A rolling camera head turns on a hollow spindle in two ball bearings. This part holds the spindle in them and sets their play. Distances run rearward from the rear bearing's rear face.

- Spindle: hardened stainless, thread M22 x 1, from 1.5 to 5.8.
- Bearing: 25 x 37 x 7. Only its inner ring, about 28.8 mm across, turns with the spindle.
- A gear's hub starts at 6.5. It is fitted later.
- A motor pinion's hub, 11.5 mm across, turns 22.8 mm from the spindle's axis, beside this part.
- Axial load: 200 N, when the crawler is jerked while hanging nose down.
- The setting must hold through vibration, and be adjustable from behind.
- Dry air inside a sealed housing; 150 a year.

Tightening draws the two inner rings together and takes out the play, so the setting has to be fine and then stay put. Brass on a hardened stainless thread turns smoothly and doesn't seize, and the nut is simply turned and threaded from bar. The 200 N is little for about four turns of M22 x 1.

The pinion's hub comes within 22.8 - 5.75 = 17.05 mm of the axis. An outside diameter of 33 mm passes it with 0.55 mm to spare. The nut is 6 mm thick and stays 0.5 mm clear of the gear.

A nose 28 mm across and 1 mm high presses on the inner ring only; a flat face would rub on the outer one. There is no room for spanner flats, so two 2.5 mm holes in the rear face take a pin spanner. A radial M3 set screw locks the nut; its brass tip spares the spindle's thread, so that the play can be set again.

CAD program (build123d, mm):

```python
"""Spindle nut. z runs to the rear along the spindle's axis; the rear bearing's rear face, the brief's datum, lies at z = NOSE_REAR = -8."""

from dataclasses import dataclass
from math import cos, radians, sin, tan
from build123d import *

UP = (0, 0, 1)
PITCH = {2: 0.4, 2.5: 0.45, 3: 0.5, 4: 0.7, 5: 0.8, 6: 1, 8: 1.25}
CLEARANCE = {2: 2.4, 2.5: 2.9, 3: 3.4, 4: 4.5, 5: 5.5, 6: 6.6, 8: 9}
PIN_PRESS = 0.02
DOWEL_PLAY = 0.03
SUNK_HEAD = 2.24  # ISO 10642 head over the thread's diameter


@dataclass(frozen=True)
class Holes:
    """Like holes. at: their mouths, or the seats of their screws; way: out of the work."""
    at: list
    way: tuple
    d: float
    depth: float
    kind: str = "drill"  # drill, flat (bottom), ream or tap
    through: bool = False
    sink: float = 0  # diameter of a countersink
    recess: tuple = ()  # diameter and height of a counterbore above the seat
    fine: float = 0  # pitch, if not coarse
    above: float = 0  # how far a curved face rises over the mouth

    @property
    def pitch(self):
        return self.fine or PITCH[self.d]

    @property
    def core(self):
        """Diameter and full depth of the first drill."""
        if self.kind == "tap":
            return round((self.d - self.pitch) * 20) / 20, self.depth + (0 if self.through else 1.5 * self.pitch + 0.1)
        if self.kind == "ream":
            return round((self.d - 0.2) * 20) / 20, self.depth + (0 if self.through else 0.6)
        return self.d, self.depth

    def lifted(self, by):
        return [tuple(c + w * by for c, w in zip(p, self.way)) for p in self.at]

    def passage(self, thick, sunk=False, **more):
        """The clearance holes in a piece of that thickness which is screwed down here."""
        return Holes(self.lifted(thick), self.way, CLEARANCE[self.d], thick, through=True, sink=SUNK_HEAD * self.d * sunk, **more)

    def slip(self, thick):
        """The holes in a piece of that thickness which slips over dowels that are pressed in here."""
        return Holes(self.at, tuple(-w for w in self.way), self.d + PIN_PRESS + DOWEL_PLAY, thick, "ream", True)


def ring(radius, angles, z):
    return [(radius * cos(radians(a)), radius * sin(radians(a)), z) for a in angles]


NOSE_REAR = -8
ROLL_THREAD = 22
NUT_D, NUT_T, NUT_NOSE = 33, 6, (28, 1)  # the nut's nose bears on the inner ring only
NUT_END = NOSE_REAR + NUT_T
SPINDLE_NUT = [(ROLL_THREAD / 2, NOSE_REAR), (NUT_NOSE[0] / 2, NOSE_REAR), (NUT_NOSE[0] / 2, NOSE_REAR + NUT_NOSE[1]), (NUT_D / 2, NOSE_REAR + NUT_NOSE[1]),
               (NUT_D / 2, NUT_END - 0.5), (NUT_D / 2 - 0.5, NUT_END), (ROLL_THREAD / 2, NUT_END)]
SPANNER_HOLES = Holes(ring((NUT_D + ROLL_THREAD) / 4, (0, 180), NUT_END), UP, 2.5, 3.5)
NUT_TAP = Holes([(0, NUT_D / 2, NOSE_REAR + (NUT_T + NUT_NOSE[1]) / 2)], (0, 1, 0), 3, (NUT_D - ROLL_THREAD) / 2 + 0.5, "tap", True)


def outline(corners, plane=Plane.XY):
    """A face through corners (u, v), or (u, v, radius) where the corner is rounded."""
    if sum(a[0] * b[1] - b[0] * a[1] for a, b in zip(corners, [*corners[1:], corners[0]])) < 0:
        corners = corners[::-1]
    turns = []
    for before, here, after in zip([corners[-1], *corners], corners, [*corners[1:], corners[0]]):
        corner = Vector(*here[:2])
        if len(here) == 2:
            turns.append([corner])
            continue
        a, b = ((Vector(*p[:2]) - corner).normalized() for p in (before, after))
        half = radians(a.get_angle(b)) / 2
        turns.append([corner + a * (here[2] / tan(half)), corner + (a + b).normalized() * (here[2] / sin(half) - here[2]), corner + b * (here[2] / tan(half))])
    edges = []
    for turn, following in zip(turns, [*turns[1:], turns[0]]):
        if len(turn) == 3:
            edges.append(Edge.make_three_point_arc(*turn))
        if (following[0] - turn[-1]).length > 1e-6:
            edges.append(Edge.make_line(turn[-1], following[0]))
    return plane * Face(Wire(edges))


def half_section(profile):
    """A turned piece's profile (radius, z), for a revolve about Z."""
    return outline(profile, Plane.XZ)


def seats(holes):
    return [Location(Plane(p, z_dir=holes.way)) for p in holes.at]


def drill(*patterns):
    """Takes holes out of the part that is being built."""
    tools = []
    for h in patterns:
        r, (core, deep) = h.d / 2, h.core
        if h.recess:
            profile = [(0, h.recess[1]), (h.recess[0] / 2, h.recess[1]), (h.recess[0] / 2, 0)]
            profile += [(max(h.sink / 2, r), 0)]
        else:
            profile = [(0, h.above), (h.sink / 2 + h.above if h.sink else r, h.above)]
        profile += [(r, r - h.sink / 2)] * bool(h.sink) + [(r, -h.depth)]
        if deep > h.depth:
            profile += [(core / 2, -h.depth), (core / 2, -deep)]
        pointed = not h.through and h.kind in ("drill", "tap")
        tool = Solid.revolve(half_section([*profile, (0, -deep - pointed * core / 2 * tan(radians(20)))]), 360, Axis.Z)
        tools += [place * tool for place in seats(h)]
    add(tools, mode=Mode.SUBTRACT)


with BuildPart() as nut:
    revolve(half_section(SPINDLE_NUT), Axis.Z)
    drill(SPANNER_HOLES, NUT_TAP)

result = nut.part
```
